We need 50,000 a year of the double gear that takes drive from the brush motor of a robot vacuum cleaner to its two rollers. It turns at 1400 rpm on a fixed 2 mm steel pin, in a greased case with 14.8 mm between its inner faces. Measured from the back of the case, whose floor is 1.6 thick, a brass pinion of module 0.5 with 12 teeth, shifted out by 0.3 module and running at 7700 rpm, meshes at 2.2 to 4.5 mm on a 19.5 mm centre distance. Two nylon gears of module 0.8 mesh at 6 to 12 mm: one of 32 teeth at 22.4 mm, which drives the roller, and an idler of 28 teeth at 20.8 mm. A jam puts 0.1 N·m on the roller's gear.

The centre distances and speeds fix the teeth: 66 of module 0.5, shifted in by 0.3 module to suit the pinion, and 24 of module 0.8.

I mould it in acetal, which runs well on steel and against nylon. Moulding makes both rims in one piece, so no joint has to carry the torque.

In a jam the gear carries 0.1 × 24 / 32 = 0.075 N·m. On the large rim that is 0.075 / 0.0165 = 4.5 N, over teeth 2.3 mm wide. With a form factor of 0.42 the stress is 4.5 / (2.3 × 0.5 × 0.42) = 9 MPa.

The small rim would be a thick lump, so a ring pocket runs through it and leaves a wall of about 1.8 mm under the teeth. It cools evenly and stays round. Hubs 5 mm across reach toward both case walls and set the end play. The bore is 2.12 mm.

The part in build123d (millimetres):

```python
"""Brush gear. z = 0 is the back of the case, and depths into the case are negative: 2.2 mm from the back is z = -2.2."""

import math
from build123d import *

THIN = 1.6
DRAFT = 1.0
GEAR_PIN_D = 2
BRUSH_STAGES = [(0.5, 12, 66), (0.8, 24, 32)]
BRUSH_CASE_W = 16.4
ADD = Mode.ADD
CUT = Mode.SUBTRACT
ASIDE = Mode.PRIVATE


def outline(*corners):
    """A polygon; a corner (x, y, r) is rounded."""
    with BuildSketch() as sketch:
        Polygon(*[c[:2] for c in corners], align=None)
        for x, y, r in [c for c in corners if len(c) > 2 and c[2]]:
            fillet(sketch.vertices().sort_by_distance((x, y, 0))[0], r)
    return sketch.sketch


def discs(d, points=((0, 0),)):
    with BuildSketch() as sketch:
        with Locations(*[tuple(p[:2]) for p in points]):
            Circle(d / 2)
    return sketch.sketch


def teeth(module, count, shift=0.0):
    """An involute spur gear, 20 degrees, with a tooth on +x, thinned for backlash."""
    pressure = math.radians(20)
    pitch = module * count / 2
    base, root, tip = pitch * math.cos(pressure), pitch + module * (shift - 1.25), pitch + module * (shift + 1)
    involute = lambda r: math.tan(a := math.acos(min(base / r, 1))) - a
    half = lambda r: module * (math.pi / 2 + 2 * shift * math.tan(pressure) - 0.1) / 2 / pitch + involute(pitch) - involute(r)
    at = lambda r, k, side: (r * math.cos(a := math.tau * k / count + side * half(r)), r * math.sin(a), 0)
    edges = []
    for k in range(count):
        edges += [Edge.make_three_point_arc(at(root, k, -1), at(pitch, k, -1), at(tip, k, -1)), Edge.make_line(at(tip, k, -1), at(tip, k, 1)),
                  Edge.make_three_point_arc(at(tip, k, 1), at(pitch, k, 1), at(root, k, 1)), Edge.make_line(at(root, k, 1), at(root, k + 1, -1))]
    return Sketch([Face(Wire(edges))])


def feature(shape, mode):
    if mode != ASIDE:
        add(shape, mode=mode)
    return shape


def pull(sketch, z0, z1, mode=ADD, draft=DRAFT, on=Plane.XY):
    """Extrudes the sketch from height z0 to z1 over the plane, narrowing by the draft."""
    with BuildPart() as prism:
        extrude(sketch, amount=z1 - z0, dir=(0, 0, 1))
    solids = prism.solids()
    if draft:
        solids = [s.draft([f for f in s.faces() if abs(f.normal_at().Z) < 0.5], Plane.XY, math.copysign(1, z1 - z0) * draft) for s in solids]
    return feature(Part([s.moved(on.location * Pos(0, 0, z0)) for s in solids]), mode)


def straight(sketch, z0, z1, mode=ADD, on=Plane.XY):
    return pull(sketch, z0, z1, mode, 0, on)


def hole(d, points, z0, z1, on=Plane.XY):
    return straight(discs(d, points), z0, z1, CUT, on)


def turn(profile, mode=ADD, at=((0, 0),), on=Plane.XY):
    """Revolves a profile of (radius, height) about each of the points."""
    with BuildPart() as turned:
        revolve(Plane.XZ * (profile if isinstance(profile, Sketch) else outline(*profile)), Axis.Z)
    return feature(Part([s.moved(on.location * Pos(*p[:2])) for p in at for s in turned.solids()]), mode)


SHIFT = 0.3


def stage(stages, k):
    """The outlines of a stage's driver and driven gear."""
    module, driver, driven = stages[k]
    shift = SHIFT if driver < 17 else 0
    return teeth(module, driver, shift), teeth(module, driven, -shift)


def relieve(r0, r1, z0, z1):
    """A drafted ring pocket in a gear's face, from z0 down to z1, which keeps its walls even."""
    turn([(r0, z0), (r1, z0), (r1 - 0.2, z1), (r0 + 0.2, z1)], CUT)


GATE_ROOM = 0.4


def gear_hub(z0, z1):
    pull(discs(5), z0, z1)


BRUSH_PLANES = [(-4.5, -2.2), (-12, -6)]

(a0, a1), (b0, _) = BRUSH_PLANES
with BuildPart() as gear:
    straight(stage(BRUSH_STAGES, 0)[1], a0, a1)
    straight(stage(BRUSH_STAGES, 1)[0], b0 - 0.3, a0)
    relieve(2.6, 6.8, b0 - 0.3, a0)
    gear_hub(a1, -THIN - GATE_ROOM)
    gear_hub(b0 - 0.3, 0.2 - BRUSH_CASE_W)
    hole(GEAR_PIN_D + 0.12, [(0, 0)], -BRUSH_CASE_W, 0)

result = gear.part
```
